Design the left outer wall of a wooden drawer case, 500 a year. Heights are from the wall's middle, depths from its front edge.

It stands between two solid-wood panels 634 mm apart and 400 mm deep, whose grain runs from side to side, and ends flush with them. They change 0.7 % in depth over a year. The upper one brings 117 N.

On the inner face sit two steel drawer slides, at heights of +163 and -163 mm. Their screw holes lie at depths of 78, 206 and 302 mm; the rear two are slots with 4 mm of play. The screws are 4 x 16 and pass 1.2 mm of steel. Each slide carries 69 N, centred 85 mm ahead of its front end when the drawer is open.

A front rail, 18 mm thick and 64 mm deep, butts on the inner face at height 0, flush in front. The back's 12 mm flange lies at depths of 383 to 395 mm and reaches 11.5 mm outward from the inner face. Its screw holes are at heights of 0 and ±270 mm, 6 mm outward from that face.

The outside must bear refinishing.

The wall is edge-glued teak, 18 mm thick, which can be sanded and refinished. Its grain stands upright. So its height hardly changes, while its depth moves with the panels above and below and leaves the glue joints at rest. Between the first and last slide screws, 224 mm apart, the wood moves about 1.6 mm, which the slots take up.

The slide pilots are 2.8 mm wide and 15.3 mm deep, which leaves 2.7 mm of wood, so no screw shows outside. Four 8 mm dowels enter each end, in holes 20 mm deep. Two more, in holes 12 mm deep in the inner face, locate the front rail.

A rebate 17 mm wide and 12 mm deep runs the full height at the rear. The flange lies in it 5 mm below the edge, and three 2.5 mm pilots take its screws.

The faces are routed, and the end holes are bored in a jig. The two outer upright edges are rounded to 1.5 mm.

The model, in OpenSCAD:

```openscad
/*
Left side, lying flat: x runs along its height from the middle, y to the rear from mid-depth, 200 mm behind the front edge. The inner face is on z = 0.
*/

$fn = 96;

DEPTH = 400;
HEIGHT = 880;
CLEARANCE = 210; // floor to case
PANEL = 18;
EASE = 1.5; // radius of the outer edges; all others are broken by sanding and drawn sharp
OPEN_H = (HEIGHT - CLEARANCE - 3 * PANEL) / 2;
SIDE_H = 2 * OPEN_H + PANEL;
FACE_Y = -DEPTH / 2;
REAR_Y = DEPTH / 2;
ROWS = [for (k = [1, -1]) k * (OPEN_H + PANEL) / 2]; // above the middle of the case
FRONT_RAIL_W = 64; // the rails between the two rows, front to rear
CASE_DOWEL = 8;
CASE_DOWEL_L = 30;
CASE_DOWEL_FACE = 11; // its length in a panel's face
CASE_DOWEL_EDGE = CASE_DOWEL_L - CASE_DOWEL_FACE;
CASE_DOWELS = [-160, -64, 48, 144];
RAIL_DOWELS = [for (k = [1, 3]) FACE_Y + k * FRONT_RAIL_W / 4];
GLUE_ROOM = 1; // under each end of a dowel
FLANGE_T = 12;
BACK_SET = 5;
REBATE = 12;
BACK_OUT = REAR_Y - BACK_SET;
LEDGE_Y = BACK_OUT - FLANGE_T;
BACK_SCREWS_Z = [-270, 0, 270]; // into sides and dividers
BACK_SCREW = [40, 2.5]; // length and pilot diameter, pan head
SLIDE_SCREW = [16, 2.8]; // length and pilot diameter, low pan head, slide to case
TIP_ROOM = 0.5; // under a screw's point
KNOB_L = 25;
SEAT_Z = 14;
DRAWER_Y = FACE_Y + KNOB_L + SEAT_Z; // back of the front: the knob ends flush with the case
SLIDE_T = 1.2;
SLIDE_SET = 2; // behind the drawer front
SLIDE_Y = DRAWER_Y + SLIDE_SET;
SLIDE_HOLES = [37, 165, 261]; // 32 mm system; for a wall with the drawer on its right, seen from the front
EPS = 0.01;

// Diameter and depth of the pilot hole for a screw that first passes so much.
function pilot(screw, grip) = [screw[1], screw[0] - grip + TIP_ROOM];

BACK_PILOT = pilot(BACK_SCREW, FLANGE_T);
SLIDE_PILOT = pilot(SLIDE_SCREW, SLIDE_T);
FACE_BORE = [CASE_DOWEL, CASE_DOWEL_FACE + GLUE_ROOM];
EDGE_BORE = [CASE_DOWEL, CASE_DOWEL_EDGE + GLUE_ROOM];

// Hole down from z = 0; size is its diameter and depth.
module bore(size) {
    translate([0, 0, -size[1]])
        cylinder(d = size[0], h = size[1] + EPS);
}

// Section across the panel: y to the right, z up.
module profile() {
    difference() {
        hull() {
            for (y = [FACE_Y + EASE, REAR_Y - EASE])
                translate([y, -PANEL + EASE])
                    circle(r = EASE);
            translate([FACE_Y, -PANEL + EASE])
                square([DEPTH, PANEL - EASE]);
        }
        // rebate
        translate([LEDGE_Y, -REBATE])
            square([REAR_Y - LEDGE_Y + EPS, REBATE + EPS]);
    }
}

// Pilot holes of two slides on an upright panel.
module slide_pilots() {
    for (row = ROWS, y = SLIDE_HOLES)
        translate([row, SLIDE_Y + y, 0])
            bore(SLIDE_PILOT);
}

difference() {
    rotate([90, 0, 90])
        linear_extrude(height = SIDE_H, center = true)
            profile();

    slide_pilots();

    for (y = RAIL_DOWELS)
        translate([0, y, 0])
            bore(FACE_BORE);

    // Where dowels enter both ends of the panel
    for (end = [1, -1], y = CASE_DOWELS)
        translate([end * SIDE_H / 2, y, -PANEL / 2])
            rotate([0, end * 90, 0])
                bore(EDGE_BORE);

    // Where the back's screws enter the panel's rear edge
    for (x = BACK_SCREWS_Z)
        translate([x, LEDGE_Y, -REBATE / 2])
            rotate([-90, 0, 0])
                bore(BACK_PILOT);
}
```
